Each thruster duct on our underwater vehicle is part of an aluminium casting. We want a replaceable lining that gives the propeller a smooth wall and finishes the duct's rear edge.

Datum: the duct's flat rear face, 83 mm across. From there a bore of 73 mm runs 34 mm forward. Three M2.5 holes are tapped in the face, evenly spaced on a 77.5 mm circle. The propeller is 66.5 mm across, and its blades run from 9 to 21 mm ahead of the datum. It may wander by 0.1 mm.

A blade tip may rub when sand or weed gets in, and neither side should suffer much. There is no load to speak of beyond knocks on the rear edge. Sea water, two per vehicle, 800 a year.

Rubbing tips and sea water point to acetal: it slides well, doesn't corrode and keeps the blades off the metal. The part is round, so it is turned from tube; only the screw places are milled.

The liner is 72.9 mm outside, to slip into the 73 mm bore, and 69 inside. That leaves 1.25 mm round the propeller, well over its 0.1 mm of wander, and a wall of nearly 2 mm. It reaches 31 mm forward, so it covers the blades' whole width with 10 mm to spare.

Behind the casting's face it grows into a rim 83 mm across and 7 mm thick, flush with the duct. Its inner edges are rounded by 1.2 mm and the outer one by 2, for the flow and against knocks. Three notches, open outward, take the M2.5 screws. Their heads sit on 3 mm of material and stay 1.5 mm below the rear face.

The part in FreeCAD (millimetres):

```python
"""Duct ring. z = 0 lies on the duct's end; the liner reaches forward."""

import math
import FreeCAD as App
import Part
from FreeCAD import Vector

DUCT_FRONT = 77
DUCT_REAR = 108
DUCT_D = 83
DUCT_BORE = 73
DUCT_ID, DUCT_RING_L, DUCT_PCD, DUCT_SEAT, DUCT_NOTCH = 69, 7, 77.5, 3, 5.2


def sin(degrees):
    return math.sin(math.radians(degrees))


def cos(degrees):
    return math.cos(math.radians(degrees))


def on_circle(diameter, count, first=0):
    return [(diameter / 2 * cos(first + 360 * k / count), diameter / 2 * sin(first + 360 * k / count)) for k in range(count)]


def profile(*points):
    """Half section of a turned piece from square corners (diameter, z); a third number is a chamfer or, if negative, a radius."""
    corners = [Vector(p[0] / 2, 0, p[1]) for p in points]
    starts, ends, cuts = [], [], []
    for i, p in enumerate(points):
        corner = corners[i]
        size = p[2] if len(p) == 3 else 0
        back = (corners[i - 1] - corner).normalize()
        ahead = (corners[(i + 1) % len(corners)] - corner).normalize()
        start = corner + back * abs(size)
        end = corner + ahead * abs(size)
        starts.append(start)
        ends.append(end)
        if size > 0:
            cuts.append(Part.LineSegment(start, end).toShape())
        elif size < 0:
            middle = corner + (back + ahead) * (-size * (1 - math.sqrt(0.5)))
            cuts.append(Part.Arc(start, middle, end).toShape())
        else:
            cuts.append(None)
    edges = []
    for i, cut in enumerate(cuts):
        if cut is not None:
            edges.append(cut)
        edges.append(Part.LineSegment(ends[i], starts[(i + 1) % len(starts)]).toShape())
    return Part.Face(Part.Wire(edges))


DUCT_SCREWS = on_circle(DUCT_PCD, 3, 90)

front = DUCT_FRONT - DUCT_REAR
ring = profile((DUCT_ID, front, -1.2), (DUCT_BORE - 0.1, front, 0.4), (DUCT_BORE - 0.1, 0), (DUCT_D, 0), (DUCT_D, DUCT_RING_L, -2), (DUCT_ID, DUCT_RING_L, -1.2)).revolve(Vector(0, 0, 0), Vector(0, 0, 1), 360)

# screw seats, round at the inner end and open to the outside
r = DUCT_PCD / 2
h = DUCT_NOTCH / 2
arc = Part.Arc(Vector(r, -h, DUCT_SEAT), Vector(r - h, 0, DUCT_SEAT), Vector(r, h, DUCT_SEAT)).toShape()
sides = Part.makePolygon([
    Vector(r, h, DUCT_SEAT),
    Vector(r + 6, h, DUCT_SEAT),
    Vector(r + 6, -h, DUCT_SEAT),
    Vector(r, -h, DUCT_SEAT),
])
notch = Part.Face(Part.Wire([arc] + sides.Edges)).extrude(Vector(0, 0, DUCT_RING_L))
for k in range(3):
    ring = ring.cut(notch.rotated(Vector(0, 0, 0), Vector(0, 0, 1), 90 + 120 * k))

for x, y in DUCT_SCREWS:
    ring = ring.cut(Part.makeCylinder(1.35, 2 * DUCT_SEAT, Vector(x, y, -DUCT_SEAT)))

result = ring.removeSplitter()
Part.show(result)
```
